This piece hangs a 190 g laser scanner in an opening in a thin steel shelf, so that its base sits partly below the shelf. With the middle of the scanner's underside as the origin, the shelf's underside is 12.8 mm up and its opening is 81 mm square. The scanner's base is 77 mm square and takes four M3 screws from below on a 58 mm square. Its plug enters from the rear, 5 mm up. The vehicle's floor sheet lies 25 mm below the origin, with holes through which a key reaches the screws. The scanner must stay level with the shelf while the cart drives over indoor floors. Two hundred a year are wanted.

The scanner needs a small tray under the shelf, open at the rear for its plug. A hat section does this with four bends in one 1.2 mm DC01 strip, 76 mm long, open at front and rear.

The bottom lies directly under the scanner, with four 3.4 mm holes for its M3 screws. The sides rise to two feet, each reaching 16 mm outward, which are welded flat against the shelf's underside. Because both feet and the bottom come from one folded strip, they stay parallel and the scanner sits level with the shelf.

Inside, the hat is 89.6 mm wide. That leaves 6.3 mm on each side of the 77 mm base, so the scanner drops in from above without touching the bends. With a weight of 2 N, stiffness and welding decide the sheet rather than strength.

The model, in OpenSCAD:

```openscad
// Lidar bracket.

$fn = 96;

SKIN = 1.2;    // sheet thickness
SKIN_R = 1.2;  // inside bend radius
CLEAR_3 = 3.4; // M3 clearance hole, ISO 273
LIDAR_PITCH = 58;
WELL_DEPTH = 14;
WELL_W = 92;
WELL_FOOT = 16;
WELL_L = 76;
eps = 0.01;

top = WELL_DEPTH - 2 * SKIN;
foot = WELL_W / 2 + WELL_FOOT;
line = [
    [-foot, top], [-WELL_W / 2, top], [-WELL_W / 2, -SKIN],
    [WELL_W / 2, -SKIN], [WELL_W / 2, top], [foot, top]
];

// The four corners of a rectangular hole pattern.
function grid(pitch, centre = [0, 0]) =
    [for (sx = [1, -1], sy = [1, -1]) centre + [sx * pitch.x / 2, sy * pitch.y / 2]];

function way(a, b) = (b - a) / norm(b - a);
function left(w) = [-w.y, w.x];

// Arc of the bend at p, from direction a to direction b, on the face d to the left of the line.
function bend(p, a, b, d, t, r) =
    let (
        s = sign(cross(a, b)),
        centre = p + s * (s > 0 ? r + t : r) * (left(a) + left(b)) / (1 + a * b),
        radius = s > 0 ? r + t - d : r + d,
        start = atan2(a.y, a.x),
        turn = s * acos(a * b),
        steps = ceil($fn * abs(turn) / 360)
    )
    [for (i = [0:steps])
        let (angle = start + turn * i / steps)
        centre - s * radius * [-sin(angle), cos(angle)]];

// One face of the sheet, d to the left of the line.
function face(points, d, t, r) =
    let (n = len(points) - 1)
    [
        points[0] + d * left(way(points[0], points[1])),
        for (i = [1:n - 1])
            each bend(points[i], way(points[i - 1], points[i]), way(points[i], points[i + 1]), d, t, r),
        points[n] + d * left(way(points[n - 1], points[n]))
    ];

// Section of a bent sheet: t thick to the left of the line, with the inside radius r.
module bent(line, t = SKIN, r = SKIN_R) {
    other = face(line, t, t, r);
    polygon(concat(
        face(line, 0, t, r),
        [for (i = [len(other) - 1:-1:0]) other[i]]
    ));
}

// Upright through holes, from z down.
module drill_down(places, d, z, depth) {
    for (p = places)
        translate([p.x, p.y, z - depth - eps])
            cylinder(d = d, h = depth + 2 * eps);
}

difference() {
    rotate([90, 0, 90])
        linear_extrude(WELL_L, center = true)
            bent(line);
    drill_down(grid([LIDAR_PITCH, LIDAR_PITCH]), CLEAR_3, 0, SKIN);
}
```
